- This wheel drives the hollow roll shaft in a robot's forearm, and also houses a bearing for a second shaft inside it.
- Datum: the wheel's rear face on the roll axis; forward is positive.
- Pinion: 21 teeth, module 2, 20°, 80 mm from the axis, from −1 to 15 mm.
- Roll shaft: 38.02 mm outside, from 13 mm forward, with a low 8 × 5 key from 15.5 to 33.5 mm.
- Carrying bearing 50 × 72 × 12: from 20 to 32 mm. The web that holds it begins at 16.7 mm.
- Inner shaft's bearing 25 × 47 × 12: from 0 to 12 mm, free to float endwise.
- Gear room: 132 mm across, greased.
- Peak torque 25 N m, reversing. 20 wheels a year.

The 80 mm centre distance and a 21-tooth pinion leave 59 teeth, 122 mm over the tips, which clears the room by 5 mm all round. The teeth are 14 mm wide, inside the pinion's 16. At 25 N m they carry 25,000 / 59 = 424 N, roughly 36 MPa at the root.

I make wheel and bearing journal in one piece, so that one grinding set-up keeps them true to each other. A 56 mm step from 14 to 20 mm is the carrying bearing's shoulder. The 50.01 mm journal runs on to 36 mm. Over the keyway it still has 3.9 mm of wall, which is why the low key matters.

The rear face has a 47 mm seat, 12.5 mm deep, so the 12 mm bearing can move a little. The blank is turned from 16MnCr5 and hobbed; then it is case-hardened, and bore, seat and journal are ground.

The model, in build123d:

```python
"""A4 wheel."""

import math
from collections import namedtuple
from build123d import *

TIGHT = 0.02                              # interference of a press fit that a shoulder or screw backs
CUT = Mode.SUBTRACT
Z = Vector(0, 0, 1)


def polar(r, angle):
    return r * math.cos(math.radians(angle)), r * math.sin(math.radians(angle))


def circle_of(d, count, first=0):
    return [polar(d / 2, first + 360 * k / count) for k in range(count)]


HERE = Location()


def outline(points, smooth=()):
    """A face in XY. A point (x, y, r) is a rounded corner; smooth lists (first, last) runs of points that lie on a spline."""
    spots = [Vector(p[0], p[1]) for p in points]
    edges, k, runs = [], 0, dict(smooth)
    while k < len(spots):
        last = runs.get(k, k + 1)
        edges.append(Edge.make_spline(spots[k:last + 1]) if k in runs else Edge.make_line(spots[k], spots[last % len(spots)]))
        k = last
    face = Face(Wire(edges))
    for p in points:
        if len(p) > 2:
            face = face.fillet_2d(p[2], [min(face.vertices(), key=lambda v: math.dist((v.X, v.Y), p[:2]))])
    return face


def hull(*circles):
    """The taut outline round circles (x, y, r) that are listed anticlockwise."""
    ways = []
    for (ax, ay, ar), (bx, by, br) in zip(circles, circles[1:] + circles[:1]):
        ways.append(math.degrees(math.atan2(by - ay, bx - ax) - math.acos((ar - br) / math.dist((ax, ay), (bx, by)))))
    rim = lambda c, angle: Vector(c[0], c[1]) + Vector(*polar(c[2], angle))
    edges = []
    for k, c in enumerate(circles):
        turn = (ways[k] - ways[k - 1]) % 360
        edges += [Edge.make_three_point_arc(*(rim(c, ways[k - 1] + turn * f) for f in (0, 0.5, 1))),
                  Edge.make_line(rim(c, ways[k]), rim(circles[(k + 1) % len(circles)], ways[k]))]
    return Face(Wire(edges))


def prism(section, z0, z1, at=HERE):
    face = section if isinstance(section, Face) else outline(section)
    return Solid.extrude(face.moved(Pos(0, 0, z0)), Z * (z1 - z0)).moved(at)


def drum(d, z0, z1, at=HERE):
    return Solid.make_cylinder(d / 2, abs(z1 - z0)).moved(at * Pos(0, 0, min(z0, z1)))


def spun(profile, at=HERE, angle=360):
    """Revolves points (radius, z) about z."""
    face = profile if isinstance(profile, Face) else outline(profile)
    return Solid.revolve(face.moved(Rot(90, 0, 0)), angle, Axis.Z).moved(at)


def block(x0, x1, y0, y1, z0, z1, r=0, at=HERE):
    """A box whose upright edges have the radius r."""
    return prism([(x, y, r) if r else (x, y) for x, y in ((x0, y0), (x1, y0), (x1, y1), (x0, y1))], z0, z1, at)


def chamfered(steps, bore=(), edge=0.5):
    """The profile (radius, z) of a round piece. steps and bore list (diameter, from, to) with z rising; every outside corner is broken."""
    outer = [(d / 2, z) for d, *ends in steps for z in ends]
    inner = [(d / 2, z) for d, *ends in bore for z in ends] or [(0, outer[0][1]), (0, outer[-1][1])]
    ring = [Vector(*p) for p in outer + inner[::-1]]
    ring = [p for p, before in zip(ring, ring[-1:] + ring) if (p - before).length > 1e-6]
    points = []
    for a, p, b in zip(ring[-1:] + ring, ring, ring[1:] + ring[:1]):
        if p.X > 0 and (p - a).cross(b - p).Z > 0 and min((p - a).length, (b - p).length) > 2.5 * edge:
            points += [p + (a - p).normalized() * edge, p + (b - p).normalized() * edge]
        else:
            points.append(p)
    return [(p.X, p.Y) for p in points]


Seat = namedtuple("Seat", "at d high cored fit", defaults=(0, 0))   # a round face or bore, cut from high down to the origin; cored: the hole that is there already; fit: the height of a fit's mouth
Spigot = namedtuple("Spigot", "at d high outer")                        # the same between a spigot of d, which stays, and outer
Flat = namedtuple("Flat", "at length width high cutter", defaults=(0,))   # a face that is milled right across, along x; cutter: a slim end mill that stays inside it
Spot = namedtuple("Spot", "at d high")                                  # a spot face, from a flat drill
Backface = namedtuple("Backface", "at d high edge")                     # a ring that looks away from the tool, between d and the bore or rim (edge) that a disc cutter comes past
Keyway = namedtuple("Keyway", "at length width high")                   # a slot with round ends, along x
Hole = namedtuple("Hole", "at d deep kind head sunk fine", defaults=("drill", 0, 0, False))   # from the origin down: drill, ream or tap, each also "through"; head, sunk: a counterbore; fine: a port's thread
PITCH = {3: 0.5, 4: 0.7, 5: 0.8, 6: 1, 8: 1.25, 10: 1.5, 12: 1.75, 20: 2.5}
PORT_PITCH = {10: 1, 12: 1.5, 16: 1.5}      # DIN 3852 ports, for screw plugs and hose fittings
CLEAR = {3: 3.4, 4: 4.5, 5: 5.5, 6: 6.6, 8: 9, 10: 11, 12: 13.5, 16: 17.5, 20: 22}
COUNTERBORE = {4: 8, 5: 10, 6: 11, 8: 15, 10: 18, 12: 20}
POINT = 0.3             # height of a 118 degree drill point, in diameters
LEAD_IN = 0.6           # chamfer at the mouth of a seat and the end of a spigot
KEYS = {12: (4, 4, 2.5), 17: (5, 5, 3), 19: (6, 6, 3.5), 20: (6, 6, 3.5), 25: (8, 5, 3.1), 38: (8, 5, 3.1)}   # DIN 6885 by shaft: width, height, depth in the shaft; both tubes take the low 8 x 5


def pitch_of(hole):
    return (PORT_PITCH if hole.fine else PITCH)[hole.d]


def passing(at, spots, m, thick, sunk=0):
    return [Hole(at * Pos(*s), CLEAR[m], thick, "drill through", COUNTERBORE[m] if sunk else 0, sunk) for s in spots]


def drill_depth(hole):
    """How far the drill's full diameter goes."""
    return hole.deep + (1 if "through" in hole.kind else 2.5 * pitch_of(hole) if hole.kind == "tap" else 0.6 if hole.kind == "ream" else 0.1 if hole.kind == "ream to the floor" else 0)


def drill_size(hole):
    return round(hole.d - pitch_of(hole) + 1e-6, 1) if "tap" in hole.kind else round(hole.d - 0.2, 1) if "ream" in hole.kind and hole.d <= 13 else hole.d - 0.5 if "ream" in hole.kind else hole.d


def removed(cut):
    """What a machining feature takes away."""
    if isinstance(cut, Seat):
        r = cut.d / 2
        mouth = [(r, cut.fit - LEAD_IN), (r + LEAD_IN + cut.high - cut.fit, cut.high)] if cut.fit else [(r, cut.high)]
        return spun([(0, 0), (r, 0), *mouth, (0, cut.high)], cut.at)
    if isinstance(cut, Spigot):
        return spun([(cut.d / 2, 0), (cut.outer / 2, 0), (cut.outer / 2, cut.high), (cut.d / 2, cut.high)], cut.at)
    if isinstance(cut, Spot):
        return drum(cut.d, 0, cut.high, cut.at)
    if isinstance(cut, Backface):
        small, large = sorted((cut.d / 2, cut.edge / 2 - math.copysign(1, cut.d - cut.edge)))
        return spun([(small, -cut.high), (large, -cut.high), (large, 0), (small, 0)], cut.at)
    if isinstance(cut, Flat):
        return block(-cut.length / 2, cut.length / 2, -cut.width / 2, cut.width / 2, 0, cut.high, cut.cutter / 2, cut.at)
    if isinstance(cut, Keyway):
        reach = (cut.length - cut.width) / 2
        return prism(hull((reach, 0, cut.width / 2), (-reach, 0, cut.width / 2)), 0, cut.high, cut.at)
    r, top, core, floor = cut.d / 2, 0.5, drill_size(cut) / 2, drill_depth(cut)
    mouth = [(0, top), (cut.head / 2, top), (cut.head / 2, -cut.sunk), (r, -cut.sunk)] if cut.head else [(0, top), (r, top)]
    if "through" in cut.kind:
        return spun([*mouth, (r, -floor), (0, -floor)], cut.at)
    under = [(core, -cut.deep), (core, -floor)] if floor > cut.deep else []
    return spun([*mouth, (r, -cut.deep), *under, (0, -floor - 2 * POINT * core)], cut.at)


def machine(cuts):
    """Takes the features out of the part that is being built: faces and seats first, then holes."""
    for cut in cuts:
        if not isinstance(cut, Hole):
            add(removed(cut), mode=CUT)
    if holes := [removed(cut) for cut in cuts if isinstance(cut, Hole)]:
        add(holes, mode=CUT)


def hub_keyway(d, z0, z1):
    width, height, deep = KEYS[d]
    return block(0, d / 2 - deep + height + 0.2, -width / 2, width / 2, z0, z1)


BEARINGS = {"6003": (17, 35, 10), "6005": (25, 47, 12), "6804": (20, 32, 7), "6805": (25, 37, 7), "61910": (50, 72, 12), "6020": (100, 150, 24)}
HUB_BOLTS = circle_of(106, 6)
A1_SEAL, A3_SEAL = (70, 85, 8), (35, 47, 7)     # shaft, seat, width
MODULE, PRESSURE, BACKLASH = 2, math.radians(20), 0.16
Gear = namedtuple("Gear", "teeth z0 z1 steps bore seat", defaults=((),))      # the teeth lie between z0 and z1; steps: the hub beside them; seat: a bearing's, in its lower face


def tooth_half(teeth, r, module=MODULE, backlash=BACKLASH):
    """Half a tooth's angle at the radius r."""
    base, involute = module * teeth / 2 * math.cos(PRESSURE), lambda a: math.tan(a) - a
    return (math.pi / 2 - backlash / module) / teeth + involute(PRESSURE) - involute(math.acos(min(1, base / r)))


def toothed(teeth):
    """The outline of an involute gear with a tooth on +x."""
    pitch = MODULE * teeth / 2
    root, tip = pitch - 1.25 * MODULE, pitch + MODULE
    low = max(root, pitch * math.cos(PRESSURE))
    spot = lambda r, a: Vector(r * math.cos(a), r * math.sin(a))
    edges = []
    for k in range(teeth):
        mid, after = 2 * math.pi * k / teeth, 2 * math.pi * (k + 1) / teeth
        flank = [(r, tooth_half(teeth, r)) for r in (low, 0.6 * low + 0.4 * tip, tip)]
        rise, fall = [spot(r, mid - a) for r, a in flank], [spot(r, mid + a) for r, a in flank[::-1]]
        path = [fall[2], *([spot(root, mid + flank[0][1]), spot(root, after - flank[0][1])] if low > root else []), spot(low, after - flank[0][1])]
        edges += [Edge.make_three_point_arc(*rise), Edge.make_line(rise[2], fall[0]), Edge.make_three_point_arc(*fall), *(Edge.make_line(a, b) for a, b in zip(path, path[1:]))]
    return Face(Wire(edges))


CENTRE_GEAR = Gear(105, 0, 18, [], A1_SEAL[1])
COLLECTOR = Gear(42, 0, 18, [(A3_SEAL[0], 18, 30)], 20)
A4_WHEEL = Gear(59, 0, 14, [(56, 14, 20), (50 + TIGHT / 2, 20, 36)], 38, (BEARINGS["6005"][1], 0, BEARINGS["6005"][2] + 0.5))
CENTRE_GEAR_CUTS = passing(Pos(0, 0, 18), HUB_BOLTS, 8, 18, 9)


def ground_rounds(gear):
    """The hub that a bearing or a seal runs on, and the bores from the lower face up."""
    low, high = min([gear.z0, *(s[1] for s in gear.steps)]), max([gear.z1, *(s[2] for s in gear.steps)])
    return gear.steps[-1:] * (gear in (COLLECTOR, A4_WHEEL)), [gear.seat, (gear.bore, gear.seat[2], high)] if gear.seat else [(gear.bore, low, high)]


def gear_blank(gear, stock=0):
    """The profile that is turned; stock stays for grinding."""
    hubs, bores = ground_rounds(gear)
    steps = sorted([*((d + 2 * stock * ((d, a, b) in hubs), a, b) for d, a, b in gear.steps), (MODULE * (gear.teeth + 2), gear.z0, gear.z1)], key=lambda s: s[1])
    return chamfered(steps, [(d - 2 * stock, a, b) for d, a, b in bores], 0.4)


gear = A4_WHEEL

with BuildPart() as wheel:
    add(spun(gear_blank(gear)))
    add(drum(MODULE * (gear.teeth + 4), gear.z0, gear.z1) - prism(toothed(gear.teeth), gear.z0, gear.z1), mode=CUT)
    if gear is CENTRE_GEAR:
        machine(CENTRE_GEAR_CUTS)
    else:
        add(hub_keyway(gear.bore, -1, 99), mode=CUT)

result = wheel.part
```
